Design the first reduction gear of a micro servo. It takes drive from the motor and passes it on at about 2,600 rpm, greased, in damp air up to 60 °C. Heights in mm from the deck under it.

- Turns on a fixed 1.2 mm pin, above a fixed 2.8 mm boss that ends at 1.05.
- Driven by a brass pinion: 9 teeth, module 0.2, 20°, shift 0.45, tip radius 1.18, from −0.15 to 1.25, centres 5.9. Reduction 49:9.
- Drives an acetal wheel: 34 teeth, module 0.3, 20°, tip radius 5.35, from 2.05 to 3.5, centres 6.4. Reduction 34:8.
- The next gear on the pin rests on this one at 3.8.
- Stall: 0.0094 N m, 7 N at the driven teeth.
- 100,000 a year.

The ratios fix 49 teeth on the wheel and 8 on the pinion above it. I mould both as one piece in unfilled nylon, which runs against brass on one side and acetal on the other, so neither mesh pairs a plastic with itself.

Nylon swells in damp air. The wheel therefore keeps 0.07 mm of clearance at its tips, and the bore has 0.04 mm of play on the pin.

The toothed rim is only 0.9 mm thick, enough for the small motor load. A 6.8 mm hub thickens the middle to 1.55 mm and still passes 0.3 mm under the driven wheel. A recess underneath lets the gear drop over the boss and ride on its top, clear of the deck.

A narrow 1.9 mm collar on top carries the next gear with little friction. Three sunk dimples in the hub's underside take the gate stubs, away from teeth and running faces. Teeth and bore lie in the same mould half, so they stay concentric.

The model, in FreeCAD:

```python
"""First gear. z = 0 is its underside, 0.2 above the deck.
GEAR_1_Z, GEAR_3_Z and PIN_BOSS_TOP are heights in the case, where the deck is at 14.4."""

import FreeCAD as App
import Part
from FreeCAD import Vector
from math import acos, cos, pi, radians, sin, tan

LEAD_IN = 0.3
EDGE = 0.1  # small chamfers


class Stage:
    def __init__(self, centres, module, angle, pinion, wheel, shift, pinion_tip, wheel_tip, backlash, clearance, toward):
        self.centres, self.module, self.angle = centres, module, angle
        self.pinion, self.wheel, self.shift = pinion, wheel, shift
        self.pinion_tip, self.wheel_tip = pinion_tip, wheel_tip
        self.backlash, self.clearance, self.toward = backlash, clearance, toward


STAGE_1 = Stage(5.9, 0.2, 20, 9, 49, 0.45, 1.18, 5.1, 0.04, 0.35, 180)
STAGE_2 = Stage(6.4, 0.3, 20, 8, 34, 0.45, 1.61, 5.35, 0.03, 0.16, 0)
GEAR_1_Z, GEAR_1_FACE, GEAR_1_HUB_D, GEAR_1_HUB_H, GEAR_1_RECESS_D = 14.6, 0.9, 6.8, 1.55, 3.1
GEAR_3_Z = 18.2
THRUST_D, THRUST_H, TOOTH_LEAD_IN = 1.9, 0.1, 0.2  # collar and chamfer on each compound gear's pinion
DIMPLES, DIMPLE_D, DIMPLE_DEPTH = 3, 1.1, 0.3  # for the stubs of each gear's gates
GEAR_1_GATE_R = 2.7
LONG_PIN_D = 1.2
GEAR_PLAY = 0.04
PIN_BOSS_TOP = 15.45


def polar(r, angle):
    return Vector(r * cos(angle), r * sin(angle), 0)


def involute(angle):
    return tan(angle) - angle


def base_radius(stage, teeth):
    return stage.module * teeth / 2 * cos(radians(stage.angle))


def pinion_spread(stage):
    """Half the angle of a pinion's tooth on its base circle."""
    return (pi / 2 + 2 * stage.shift * tan(radians(stage.angle))) / stage.pinion + involute(radians(stage.angle))


def wheel_spread(stage):
    teeth = stage.pinion + stage.wheel
    working_angle = acos(base_radius(stage, teeth) / stage.centres)
    return (pi + teeth * (involute(working_angle) - stage.backlash / stage.centres / 2) - stage.pinion * pinion_spread(stage)) / stage.wheel


def gear_outline(stage, teeth, spread, tip, mating_tip, first):
    """Involute spur teeth, each root one arc that is tangent to both flanks; the first tooth stands at that angle."""
    base, pitch = base_radius(stage, teeth), 2 * pi / teeth
    slope = lambda r: acos(min(base / r, 1))
    half = lambda r: spread - involute(slope(r))
    gap = lambda r: pitch / 2 - half(r)
    root = lambda r: r * (cos(slope(r)) - sin(gap(r))) / cos(slope(r) + gap(r))
    foot = tip
    while root(foot) > stage.centres - mating_tip - stage.clearance * stage.module:
        foot -= 0.002
    flank = [base / cos(slope(foot) + k * (slope(tip) - slope(foot)) / 4) for k in range(5)]
    flank[0] = foot
    edges = []
    for k in range(teeth):
        middle = radians(first) + k * pitch
        for side in (-1, 1):
            for radii in (flank[:3], flank[2:]):
                edges.append(Part.Arc(*[polar(r, middle + side * half(r)) for r in radii]).toShape())
        edges.append(Part.LineSegment(polar(tip, middle - half(tip)), polar(tip, middle + half(tip))).toShape())
        edges.append(Part.Arc(polar(foot, middle + half(foot)), polar(root(foot), middle + pitch / 2), polar(foot, middle + pitch - half(foot))).toShape())
    return Part.Face(Part.Wire(Part.sortEdges(edges)[0]))


def pinion_outline(stage):
    return gear_outline(stage, stage.pinion, pinion_spread(stage), stage.pinion_tip, stage.wheel_tip, stage.toward)


def wheel_outline(stage):
    return gear_outline(stage, stage.wheel, wheel_spread(stage), stage.wheel_tip, stage.pinion_tip, stage.toward + 180 + 180 / stage.wheel)


def socket(d, depth, lead_in=LEAD_IN / 2):
    """The room of a flat-bottomed hole with a lead-in, from z = 0 upward."""
    room = Part.makeCylinder(d / 2, depth)
    return room.fuse(Part.makeCone(d / 2 + lead_in, d / 2, lead_in)).removeSplitter()


wheel = STAGE_1
face = GEAR_1_FACE
pinion = STAGE_2
height = GEAR_3_Z - GEAR_1_Z
pin_d = LONG_PIN_D
gate_r = GEAR_1_GATE_R
hub = (GEAR_1_HUB_D, GEAR_1_HUB_H)
recess = (GEAR_1_RECESS_D, PIN_BOSS_TOP - GEAR_1_Z)

tip, top = pinion.pinion_tip, height - THRUST_H
gear = pinion_outline(pinion).extrude(Vector(0, 0, top))
chamfer_h = TOOTH_LEAD_IN + EDGE
chamfer_base = Vector(0, 0, top - chamfer_h)
ring = Part.makeCylinder(tip + EDGE, chamfer_h, chamfer_base)
ring = ring.cut(Part.makeCone(tip + EDGE, tip - TOOTH_LEAD_IN, chamfer_h, chamfer_base))
gear = gear.cut(ring)
gear = gear.fuse(Part.makeCylinder(THRUST_D / 2, height))
gear = gear.fuse(wheel_outline(wheel).extrude(Vector(0, 0, face)))
gear = gear.fuse(Part.makeCylinder(hub[0] / 2, hub[1])).removeSplitter()
gear = gear.cut(Part.makeCylinder(recess[0] / 2, recess[1]))
gear = gear.cut(socket(pin_d + GEAR_PLAY, height, EDGE).translated(Vector(0, 0, recess[1])))
for k in range(DIMPLES):
    gear = gear.cut(Part.makeCylinder(DIMPLE_D / 2, DIMPLE_DEPTH, polar(gate_r, 2 * pi * k / DIMPLES)))

result = gear.removeSplitter()
Part.show(result)
```
